Design the part of a miniature servo that takes the gear train's torque out to the control arm. Heights are from the shoulder of the sensor shaft below.

- Sensor shaft: 1.0 mm across with a flat, 0.75 thick, from 0 to 2.8. It must turn with the part, without play, and takes any downward push.
- Driver: 9 teeth, module 0.3, 25 degrees, 3.4 over tips, 4.4 away, from -0.12 to 3.52. Ratio 9:20.
- Underneath: an idle gear turns on the sensor shaft, 3.15 across at its top, which ends at -0.04; the driver's own 6.6 mm wheel ends at -0.12.
- Case: free radius 3.3; roof from 5.21 to 6.26 with a 3.94 bore, which guides the part and must hold it against a pull.
- Stops: fixed ribs inward to radius 2.45, from 3.86 to 5.21, with faces 60 degrees either side of the line to the driver. Contact at 100 degrees each way from centre.
- Arm: socket for 20 splines, 3.8 over tips, 2.1 deep, bottoming at 8.96; 1.5 x 5 mm tapping screw, whose head bears on 1.3 mm of arm above that.
- 0.069 N m, peak 0.078; 6.9 N sideways at the arm.
- 500,000 yearly.

Gear, journal, stop and spline share one axis, so they are a single acetal injection moulding.

The 20-tooth wheel is 6.5 mm across and 3.6 thick, wide enough for the driver's whole meshed length. At its working radius of 3.03 mm, 0.069 N m makes 23 N at the teeth.

Above it a 4.6 mm collar ends 0.08 below the roof and holds the part against a pull. The 3.9 mm journal runs in the bore with 0.04 of play. A lug beside the collar, 40 degrees wide and out to radius 3.2, points away from the driver at centre and so meets the ribs after 100 degrees.

The socket for the sensor shaft is 0.02 tight, and two crush ribs on its flat remove the play. Its floor rests on the shaft's end, so a push goes straight down.

The screw's 1.2 mm pilot is 4.6 deep and leaves 1.56 mm of solid plastic above that socket. Three gates are sunk into the wheel's underside.

The part in CadQuery (millimetres):

```python
"""Output gear. The part's z = 0 is the shoulder of the sensor shaft, and +x points to the driver; constants ending in _Z count from the servo's bottom."""

import math
import cadquery as cq

WALL = 1.05
LEAD_IN = 0.1
TURRET_Z = 22.0
MODULE, CENTRES = 0.3, 4.4
PINION_TIP_D = 3.4
TEETH, SHIFT, TIP_D = 20, -0.11, 6.5
CLEARANCE = 0.15  # modules left under the mate's tip
PRESSURE_ANGLE = 25  # degrees
RIB_R, RIB_BITE = 0.2, 0.04  # crush ribs
END_PLAY, COLLAR_PLAY = 0.04, 0.08  # at each thrust face; over the output's collar
RIM_GAP = 0.08
PAD_B_Z = 11.5
WHEEL_T, GEAR_3_WHEEL_T, GEAR_4_WHEEL_T, OUTPUT_WHEEL_T = 0.8, 0.95, 1.85, 3.6
GEAR_2_Z = PAD_B_Z + END_PLAY
GEAR_3_Z = GEAR_2_Z + WHEEL_T + 3 * END_PLAY + RIM_GAP
GEAR_4_Z = GEAR_3_Z + GEAR_3_WHEEL_T + 3 * END_PLAY + COLLAR_PLAY + RIM_GAP
OUTPUT_Z = GEAR_4_Z + GEAR_4_WHEEL_T + END_PLAY + RIM_GAP
GATES, GATE_WELL_D, GATE_SINK, GATE_RIM = 3, 0.9, 0.2, 0.6  # wells that sink each wheel's gates, and their distance inside the roots
JOURNAL_D = 3.9
COLLAR_D = 4.6  # wide enough to bear under the turret's roof at moulded tolerances
SPLINE_D, SPLINE_ROOT_D, SPLINE_TEETH, SPLINE_CHAMFER = 3.8, 3.35, 20, 0.35
NECK_Z, SPLINE_Z = 22.2, 24.7
HORN_PILOT_D, HORN_PILOT_DEPTH = 1.2, 4.6
LUG_R, LUG_H, LUG_ANGLE = 3.2, 1.35, 40  # end stop
POT_SHAFT_D = 1.0
POT_FLAT = 0.75
POT_KEY_L = 2.8
KEY_RIB_Y = 0.2
KEY_PRESS = 0.02


def level(z):
    return cq.Workplane("XY", origin=(0, 0, z))


def polar(radius, degrees):
    return radius * math.cos(math.radians(degrees)), radius * math.sin(math.radians(degrees))


def sector(plane, inner, outer, start, end):
    middle = (start + end) / 2
    return (
        plane.moveTo(*polar(outer, start))
        .threePointArc(polar(outer, middle), polar(outer, end))
        .lineTo(*polar(inner, end))
        .threePointArc(polar(inner, middle), polar(inner, start))
        .close()
    )


def root_radius():
    return CENTRES - PINION_TIP_D / 2 - CLEARANCE * MODULE


def wheel_outline():
    """Involute spur teeth, the first on +x; each root is one arc, tangent to both flanks."""
    alpha = math.radians(PRESSURE_ANGLE)
    base, tip, root = MODULE * TEETH / 2 * math.cos(alpha), TIP_D / 2, root_radius()
    step = 360 / TEETH

    def pressure(radius):
        return math.acos(min(base / radius, 1))

    def half(radius):
        """Half the angle that a tooth covers at that radius."""
        at_base = (math.pi / 2 + 2 * SHIFT * math.tan(alpha)) / TEETH + math.tan(alpha) - alpha
        return math.degrees(at_base - math.tan(pressure(radius)) + pressure(radius))

    def bottom(radius):
        """How deep the round root lies if it leaves the flanks at that radius."""
        gap = math.radians(step / 2 - half(radius))
        return radius * (math.cos(pressure(radius)) - math.sin(gap)) / math.cos(gap + pressure(radius))

    foot = min((root + k * MODULE / 100 for k in range(100)), key=lambda radius: abs(bottom(radius) - root))
    middle = foot + (tip - foot) * 0.5**1.5
    outline = cq.Workplane("XY").moveTo(*polar(foot, -half(foot)))
    for k in range(TEETH):
        at = k * step
        outline = (
            outline.threePointArc(polar(middle, at - half(middle)), polar(tip, at - half(tip)))
            .lineTo(*polar(tip, at + half(tip)))
            .threePointArc(polar(middle, at + half(middle)), polar(foot, at + half(foot)))
            .threePointArc(polar(root, at + step / 2), polar(foot, at + step - half(foot)))
        )
    return outline.close()


def gate_spots():
    """Where the wheel is gated: in a ring on its web, clear of the thrust face and the teeth."""
    return [polar(root_radius() - GATE_RIM, k * 360 / GATES) for k in range(GATES)]


def serration(plane, root_d, tip_d, teeth):
    """The spline that carries the control arm."""
    tooth = [(root_d, -0.4), (tip_d, -0.1), (tip_d, 0.1), (root_d, 0.4)]
    return plane.polyline([polar(d / 2, (k + part) * 360 / teeth) for k in range(teeth) for d, part in tooth]).close()


shoulder, neck, tip = TURRET_Z - WALL - COLLAR_PLAY - OUTPUT_Z, NECK_Z - OUTPUT_Z, SPLINE_Z - OUTPUT_Z
gear = (
    wheel_outline()
    .extrude(OUTPUT_WHEEL_T)
    .union(level(OUTPUT_WHEEL_T).circle(COLLAR_D / 2).extrude(shoulder - OUTPUT_WHEEL_T))
    .union(level(shoulder).circle(JOURNAL_D / 2).extrude(neck - shoulder))
    .union(
        sector(level(OUTPUT_WHEEL_T), JOURNAL_D / 2, LUG_R, 180 - LUG_ANGLE / 2, 180 + LUG_ANGLE / 2).extrude(LUG_H)
    )
    .union(serration(level(neck), SPLINE_ROOT_D, SPLINE_D, SPLINE_TEETH).extrude(tip - neck))
)
r = SPLINE_D / 2
gear = gear.cut(
    cq.Workplane("XZ")
    .polyline([
        (r - SPLINE_CHAMFER, tip),
        (r + SPLINE_CHAMFER, tip - 2 * SPLINE_CHAMFER),
        (r + SPLINE_CHAMFER, tip),
    ])
    .close()
    .revolve(360, (0, 0, 0), (0, 1, 0))
)

# pilot for the horn screw
gear = gear.cut(level(tip).circle(HORN_PILOT_D / 2).extrude(-HORN_PILOT_DEPTH))
gear = gear.faces(">Z").edges(cq.selectors.RadiusNthSelector(0)).chamfer(2 * LEAD_IN)

# keyed socket, whose floor stops on the end of the potentiometer's shaft; two crush ribs on its flat take up the play
flat_x = POT_FLAT - POT_SHAFT_D / 2
socket = (
    level(0)
    .circle((POT_SHAFT_D - KEY_PRESS) / 2)
    .extrude(POT_KEY_L)
    .cut(
        level(0)
        .center(flat_x - KEY_PRESS / 2 + POT_SHAFT_D / 2, 0)
        .rect(POT_SHAFT_D, 2 * POT_SHAFT_D)
        .extrude(POT_KEY_L)
    )
)
for y in (-KEY_RIB_Y, KEY_RIB_Y):
    socket = socket.cut(level(0).center(flat_x - RIB_BITE + RIB_R, y).circle(RIB_R).extrude(POT_KEY_L))
gear = gear.cut(socket)
gear = gear.cut(cq.Workplane(obj=cq.Solid.makeCone(POT_SHAFT_D / 2 + LEAD_IN, flat_x - LEAD_IN, 4 * LEAD_IN)))
for x, y in gate_spots():
    well = cq.Solid.makeCone(GATE_WELL_D / 2, (GATE_WELL_D - GATE_SINK) / 2, GATE_SINK, cq.Vector(x, y, 0))
    gear = gear.cut(cq.Workplane(obj=well))

result = gear
```
